The upper front of a lab machine needs a cover that leans back 4.5°, holds a 118 × 205 × 8 mm tablet of 310 g and is pushed up 50 mm by hand. Measured from the lower edge of its face, along the lean, it runs between side plates 186 mm apart, in slots 4.3 mm wide centred 7.5 mm behind the face, for guides at heights of 22 and 198 mm, with detent dimples 14.5 mm behind the face at 198 mm; the hood ends 265 mm up, and its roof, which falls 1.5° to the rear, starts 29 mm behind the face. Behind the cover a vertical guard 184 mm wide, its front corners rounded to 8 mm, rises to 186 mm, its front 19.2 mm behind the lower edge; the cover is wiped with lab cleaners, and 200 are needed a year. A USB-C plug with a grip of 12 × 6.5 × 14 mm stands in the shelf and feeds the tablet from below. A reed switch on the left side plate, its middle 225 mm up and its front 21 mm behind the face, stops the machine when the cover is raised; a 4 × 2 mm magnet in the cover works it.

Panel, tablet lip, curled edge and guide bosses make one ABS moulding with 3 mm walls, 185.4 mm wide. The mould opens front to back with 1° of draft.

The tablet stands on a shelf 27 mm up, behind a lip 140 mm wide. The slot behind the lip is open to the rear, so the core forms it without a slide. Where the two halves shut on each other over the slot, the lip's top has 3° of draft.

The lean brings the face toward the guard: at its top only 19.2 − 186 × tan 4.5° = 4.6 mm remain. The sides are therefore 12 mm deep at the bottom, cut back to 4 mm from 60 to 190 mm, and 19 mm deep above the guard. With the cover pushed up, the 12 mm deep part reaches 45 + 50 = 95 mm, where the guard's front is 19.2 − 95 × tan 4.5° = 11.7 mm behind the face; the guard's rounded corners still clear the sides by more than 1 mm.

Holes for the 4 mm guide pins and the detents' threaded inserts lie across the mould's opening. They are drilled in a jig, which keeps the tool to two plates.

The part in CadQuery (millimetres):

```python
"""Front cover."""

import math
import cadquery as cq


def both(size):
    return -size, size


def tan(degrees):
    return math.tan(math.radians(degrees))


LEAD_IN = 0.5
HEIGHT = 673
INNER_X = 93
SEAM = 0.3
LEAN, ROOF_FALL, BROW_R = 4.5, 1.5, 17
COVER_Z, COVER_CURL_R, COVER_WRAP = 409, 11.5, 28
COVER_H = (HEIGHT - COVER_Z) / math.cos(math.radians(LEAN))
COVER_X = INNER_X - SEAM
COVER_WALL = 3
COVER_RAIL_W = 8
COVER_RAIL_D = 12
COVER_DRAFT = 1
COVER_BOSS_H, COVER_RIB, COVER_FILLET = 9.6, 1.8, 1.5
COVER_RELIEF_D, COVER_EAR_D, COVER_RELIEF_Z = 4, 19, (45, 60, 190, 192)  # the sides are cut back where the guard passes
COVER_PIN_D = 4
COVER_PIN_Y = 7.5
COVER_PIN_Z = (22, 198)
COVER_DETENT_Y, COVER_DETENT_Z = 14.5, COVER_PIN_Z[1]
COVER_MAGNET_D, COVER_MAGNET_T, COVER_MAGNET_Z = 4, 2, 229  # over one end of the reed
COVER_MAGNET_AT = (COVER_WALL + COVER_MAGNET_D / 2 + LEAD_IN - COVER_X, COVER_MAGNET_Z)
LIP_W, LIP_OUT, LIP_R, LIP_H, LIP_DIP, LIP_SHOULDER = 140, 11.5, 5, 43, 38.5, 34
LIP_DIP_W, LIP_EAR_X, LIP_EAR_R = 96, (56, 65), 3
LIP_DRAFT = 3  # of its top, where the mould's halves shut on each other over the tablet's slot
TABLET_W = 118
TABLET_T = 8
TABLET_Z = 27
USB_GRIP = (12, 6.5, 14)
INSERT_D = 5
GLUE_LINE = 0.1


def rounded(half, radius, corners):
    """A symmetrical outline from its right half, with these corners rounded on both sides."""
    points = [*half, *[(-x, z) for x, z in reversed(half)]]
    wire = cq.Wire.makePolygon([cq.Vector(*p) for p in points], close=True)
    places = [cq.Vector(x, z) for w, z in corners for x in both(w)]
    vertices = [min(wire.Vertices(), key=lambda v: (v.Center() - p).Length) for p in places]
    return wire.fillet2D(radius, vertices)


def brow(y, below=0):
    return y, COVER_H + y * tan(LEAN - ROOF_FALL) - below


def cover_outline():
    side = zip((COVER_RAIL_D, COVER_RELIEF_D, COVER_RELIEF_D, COVER_EAR_D), COVER_RELIEF_Z)
    return [(0, 0), (COVER_RAIL_D, 0), *side, brow(COVER_EAR_D, COVER_RAIL_D), brow(COVER_WRAP, COVER_RAIL_D), brow(COVER_WRAP), brow(0)]


def drafted(outline, end=-LIP_OUT, draft=COVER_DRAFT, start=COVER_RAIL_D):
    """An outline of the cover's face, drawn out from start to end with the mould's draft."""
    far = outline.offset2D(-abs(end - start) * tan(draft), "intersection")[0]
    wires = [wire.moved(cq.Location(cq.Plane.named("XZ", (0, y, 0)))) for wire, y in ((outline, start), (far, end))]
    return cq.Workplane(obj=cq.Solid.makeLoft(wires))


def inside_corners(room, sides):
    """The edges round a room's walls on these sides, without those of its open back."""
    back = room.faces(">Y").val().Center().y
    return room.faces(sides).edges().filter(lambda e: e.Center().y < back - 0.001)


def lip_top():
    """All that lies under the lip's shoulders, ears and dip; they have their sizes at the middle of the tablet."""
    ear_in, ear_out = LIP_EAR_X
    half = [(LIP_W, -LIP_H), (LIP_W, LIP_SHOULDER), (ear_out + 1, LIP_SHOULDER), (ear_out, LIP_H), (ear_in, LIP_H), (LIP_DIP_W / 2, LIP_DIP)]
    face = rounded(half, LIP_EAR_R, half[3:])
    face = face.offset2D((COVER_RAIL_D + TABLET_T / 2) * tan(LIP_DRAFT), "intersection")[0]
    return drafted(face, draft=LIP_DRAFT)


def cover_lip():
    """The lip that holds the tablet."""
    face = cq.Workplane().rect(LIP_W, 2 * LIP_H, centered=(True, False)).val()
    front = cq.Workplane(origin=(0, -LIP_OUT, 0))
    section = (
        front.box(2 * LIP_W, COVER_WRAP + LIP_OUT, 2 * LIP_H, centered=(True, False, False))
        .edges("<Y and <Z")
        .fillet(COVER_CURL_R + COVER_WALL)
    )
    plan = (
        cq.Workplane(origin=(0, -LIP_OUT, 0))
        .box(LIP_W, 4 * LIP_OUT, 2 * LIP_H, centered=(True, False, False))
        .edges("|Z")
        .fillet(LIP_R)
    )
    return drafted(face).intersect(lip_top()).intersect(section).intersect(plan)


def lip_hollow():
    """The room under the lip's shelf."""
    front = COVER_WALL - LIP_OUT
    face = (
        cq.Workplane()
        .center(0, COVER_WALL)
        .rect(LIP_W - 2 * COVER_WALL, TABLET_Z - 2 * COVER_WALL, centered=(True, False))
        .val()
    )
    hollow = drafted(face, front).faces("<Y").edges("<Z").fillet(COVER_CURL_R)
    return inside_corners(hollow, "<X or >X or >Z").fillet(COVER_FILLET)


def tablet_slot():
    """The room for the tablet over the lip's shelf, with the hollows of the ears and shoulders."""
    shelf = TABLET_Z - (COVER_RAIL_D + TABLET_T) * tan(COVER_DRAFT)
    steps = [(LIP_W / 2 - COVER_WALL, LIP_SHOULDER - COVER_WALL), (LIP_EAR_X[1] - COVER_WALL, LIP_H - COVER_WALL), (TABLET_W / 2 + 2 * LEAD_IN, 2 * LIP_H)]
    half, bottom = [], shelf
    for x, top in steps:
        half += [(x, bottom), (x, top)]
        bottom = top
    face = rounded(half, COVER_FILLET + (COVER_RAIL_D + LIP_OUT) * tan(COVER_DRAFT), [half[0], *steps])
    slot = drafted(face, COVER_WALL - LIP_OUT).faces("<Y").edges().fillet(COVER_FILLET)
    return slot.intersect(cover_lip())


def cover_panel(wall=0):
    """The panel between its drafted sides; with a wall, the room inside it."""
    beyond = 2 * COVER_WRAP
    side = [(wall, wall), (beyond, wall), brow(beyond, wall), brow(wall, wall)] if wall else cover_outline()
    panel = (
        cq.Workplane("YZ")
        .polyline(side)
        .close()
        .extrude(2 * COVER_X, both=True)
        .edges(cq.selectors.NearestToPointSelector((0, wall, wall)))
        .fillet(COVER_CURL_R - wall)
        .edges(cq.selectors.NearestToPointSelector((0, *brow(wall, wall))))
        .fillet(BROW_R - wall)
    )
    near, far = [(COVER_X - wall + (y - COVER_WRAP) * tan(COVER_DRAFT), y) for y in (-COVER_WRAP, 2 * beyond)]
    sides = (
        cq.Workplane()
        .polyline([near, far, (-far[0], far[1]), (-near[0], near[1])])
        .close()
        .extrude(2 * COVER_H, both=True)
    )
    panel = panel.intersect(sides)
    if wall:
        panel = inside_corners(panel, "<X or >X").fillet(COVER_FILLET)
    return panel


def pin_boss(x, z, depth):
    at = cq.Workplane().center(x, z)
    outer = at.rect(COVER_RAIL_W - 2 * LEAD_IN, COVER_BOSS_H).val()
    inner = at.rect(COVER_RAIL_W - 2 * LEAD_IN - 2 * COVER_RIB, COVER_BOSS_H - 2 * COVER_RIB).val()
    return drafted(outer, depth, start=COVER_WALL).cut(drafted(inner, depth, -COVER_DRAFT, COVER_WALL))


def magnet_boss():
    x, z = COVER_MAGNET_AT
    base, back = cq.Vector(x, COVER_WALL, z), cq.Vector(0, 1, 0)
    length = COVER_EAR_D - COVER_WALL
    draft = length * tan(COVER_DRAFT)
    outer_r = COVER_MAGNET_D / 2 + COVER_RIB
    inner_r = COVER_MAGNET_D / 2 - LEAD_IN
    outer = cq.Workplane(obj=cq.Solid.makeCone(outer_r, outer_r - draft, length, base, back))
    inner = cq.Workplane(obj=cq.Solid.makeCone(inner_r, inner_r + draft, length, base, back))
    return outer.cut(inner)


def cover_moulding():
    cover = cover_panel().union(cover_lip())
    cover = cover.cut(cover_panel(COVER_WALL)).cut(lip_hollow()).cut(tablet_slot())
    for z, depth in zip(COVER_PIN_Z, (COVER_RAIL_D, COVER_EAR_D)):
        for x in both(COVER_X - COVER_RAIL_W / 2 - LEAD_IN):
            cover = cover.union(pin_boss(x, z, depth))
    cover = cover.union(magnet_boss())
    # seat of the tablet's plug
    front = -(TABLET_T + USB_GRIP[1]) / 2
    back_x = USB_GRIP[0] / 2 + SEAM
    front_x = back_x - COVER_RAIL_D * tan(COVER_DRAFT)
    plug = (
        cq.Workplane(origin=(0, 0, TABLET_Z))
        .polyline([(-front_x, front), (front_x, front), (back_x, front + COVER_RAIL_D), (-back_x, front + COVER_RAIL_D)])
        .close()
        .extrude(COVER_WALL + LEAD_IN, both=True)
    )
    magnet_hole = (
        cq.Workplane("XZ", origin=(0, COVER_EAR_D, 0))
        .center(*COVER_MAGNET_AT)
        .circle(COVER_MAGNET_D / 2 + GLUE_LINE)
        .extrude(COVER_MAGNET_T)
    )
    return cover.cut(plug).cut(magnet_hole)


cover = cover_moulding()
for way in both(1):
    pins = (
        cq.Workplane("YZ", origin=(way * COVER_X, 0, 0))
        .pushPoints([(COVER_PIN_Y, z) for z in COVER_PIN_Z])
        .circle((COVER_PIN_D + GLUE_LINE) / 2)
        .extrude(-way * COVER_RAIL_W)
    )
    detent = (
        cq.Workplane("YZ", origin=(way * COVER_X, 0, 0))
        .center(COVER_DETENT_Y, COVER_DETENT_Z)
        .circle(INSERT_D / 2)
        .extrude(-way * COVER_RAIL_W)
    )
    cover = cover.cut(pins).cut(detent)

result = cover
```
